Behind the type of a date stamp, this bar backs four rubber bands while they print with 30 N spread over its length, and it holds each band at the chosen character. All heights are from the wheel axis: the bar spans two acetal cheeks 23.5 mm apart, each with a countersunk hole for a 3 × 1.2 mm tenon at 13.8 mm, where its slanted outer face leaves it 1.9 to 1.4 mm thick, and the wheels below reach up to 10 mm. The bands' backs lie at 15.1 mm, in blocks at 4.5 mm pitch joined by 0.5 mm webs, with a lug 2.4 mm wide and 0.4 mm high, flanked at 45°, behind each block; a finger on the wheel pulls them across the bar one block at a time, and 500,000 bars are needed a year.

Rubber has to slide over the bar, and its studs have to be spread into acetal cheeks, so it is injection-moulded acetal, staked by ultrasound.

The top is 4.1 mm wide, just under the pitch, so one block lies flat and the webs bend down at each side. A channel along it, 2.6 mm wide and 0.4 mm deep, takes the printing block's lug. The next lug has to climb an edge of R0.6 before the band can move, which makes the detent without a further piece.

The bar is 4.6 mm high and stops 0.5 mm above the wheels. It is cored from below to even walls of about 1.1 mm, so the channel floor does not sink. Under 30 N it sags 5WL³/384EI, about 0.1 mm, which the rubber takes up. The tenons' spread ends stop 1.2 mm into the cheeks, below their outer faces.

The part in FreeCAD (millimetres):

```python
"""Backing bar."""

from math import pi, radians, sqrt, tan

import FreeCAD as App
import Part
from FreeCAD import Vector

PLAY = 0.15  # a side, between mouldings that pass each other
FIT = 0.1  # a side, between a lug and the bar's channel; end play of each wheel
EDGE = 0.3  # broken edges and small lands
PITCH = 4.5
DRUM_TEETH = 8
WEB = 0.5
LUG_L = 2.4
LUG_H = 0.4
LOOP_R = PITCH / 2 / tan(pi / DRUM_TEETH)  # from the wheel axis to the middle of the web, round the drum
LOOP_TOP = PITCH / 2 + sqrt((3 * PITCH) ** 2 - (LOOP_R - PITCH / 2) ** 2)  # and over the bar
WHEEL_T = 0.8  # the thinnest disc that fills in acetal
WIDE, NARROW = 6.8, 2.6  # widths of the bands; each drum is longer by PLAY
DIVIDER_T = 0.3
NARROW_X = DIVIDER_T / 2 + FIT + PLAY + NARROW + WHEEL_T  # outer faces of the wheels
WIDE_X = NARROW_X + FIT + PLAY + WIDE + WHEEL_T
CHEEK_X = WIDE_X + FIT
NECK, FLARE = 0.8, 0.4  # of the staked ends of axle and bar
BAR_BOTTOM, BAR_TOP = 10.5, LOOP_TOP - WEB / 2  # above the wheel axis
BAR_W, BAR_R, BAR_DRAFT, BAR_WALL, TENON_W, TENON_H, TENON_Z = 4.1, 0.6, 1, 1.1, 3, 1.2, 13.8
BAR_Y = BAR_W / 2 + (BAR_TOP - BAR_BOTTOM) * tan(radians(BAR_DRAFT))


def both_sides(*right):
    """A closed outline on the YZ plane from the corners of its right half."""
    left = [(-y, z) for y, z in reversed(right)]
    points = [Vector(0, y, z) for y, z in [*right, *left]]
    return Part.Face(Part.makePolygon(points + points[:1]))


def between_cheeks(outline):
    return outline.translated(Vector(-CHEEK_X, 0, 0)).extrude(Vector(2 * CHEEK_X, 0, 0))


def edges_along_x(shape):
    return [e for e in shape.Edges if abs(e.tangentAt(e.FirstParameter).x) > 0.999]


def tenon(x, length, grow=0):
    """A bar of the tenon's section, larger by grow all round."""
    block = Part.makeBox(
        length,
        TENON_W + 2 * grow,
        TENON_H + 2 * grow,
        Vector(x, -TENON_W / 2 - grow, TENON_Z - TENON_H / 2 - grow),
    )
    return block.makeFillet(EDGE + grow, edges_along_x(block))


def stake():
    """A stud through the right cheek, spread into a countersink."""
    neck = tenon(CHEEK_X, NECK)
    x = CHEEK_X + NECK
    # a deeper countersink, cut off at the face of the cheek
    head = tenon(x, 3 * FLARE, 2 * FLARE)
    head = head.makeChamfer(2 * FLARE, [e for e in head.Edges if e.CenterOfMass.x < x + FLARE / 2])
    flare = head.common(
        Part.makeBox(FLARE, 2 * BAR_W, 2 * BAR_W, Vector(x, -BAR_W, TENON_Z - BAR_W))
    )
    return neck.fuse(flare)


def bar_pocket():
    x, y = CHEEK_X - BAR_WALL, BAR_Y - BAR_WALL
    height = BAR_TOP - LUG_H - BAR_BOTTOM - BAR_WALL
    draft = height * tan(radians(BAR_DRAFT))
    # a wedge narrows along Y, so it is stood up afterwards
    pocket = Part.makeWedge(
        -x, BAR_BOTTOM, -y, -y + draft, -x + draft,
        x, BAR_BOTTOM + height, y, y - draft, x - draft,
    ).rotated(Vector(0, 0, 0), Vector(1, 0, 0), 90)
    return pocket.makeFillet(
        EDGE, [e for e in pocket.Edges if e.CenterOfMass.z > BAR_BOTTOM + EDGE]
    )


# the channel that holds the printing block by its lug, with flanks of 45 degrees
channel_y = LUG_L / 2 + FIT
channel = between_cheeks(
    both_sides((channel_y - LUG_H, BAR_TOP - LUG_H), (channel_y, BAR_TOP))
)

bar = between_cheeks(both_sides((BAR_Y, BAR_BOTTOM), (BAR_W / 2, BAR_TOP)))
bar = bar.makeFillet(
    BAR_R, [e for e in edges_along_x(bar) if e.CenterOfMass.z > BAR_TOP - EDGE]
)  # the lugs climb over these edges
bar = bar.cut(channel)
bar = bar.makeFillet(
    EDGE, [e for e in edges_along_x(bar) if abs(e.CenterOfMass.y) < BAR_W / 2 - BAR_R]
)

stud = stake()
result = (
    bar.multiFuse([stud, stud.mirror(Vector(0, 0, 0), Vector(1, 0, 0))])
    .cut(bar_pocket())
    .removeSplitter()
)
Part.show(result)
```
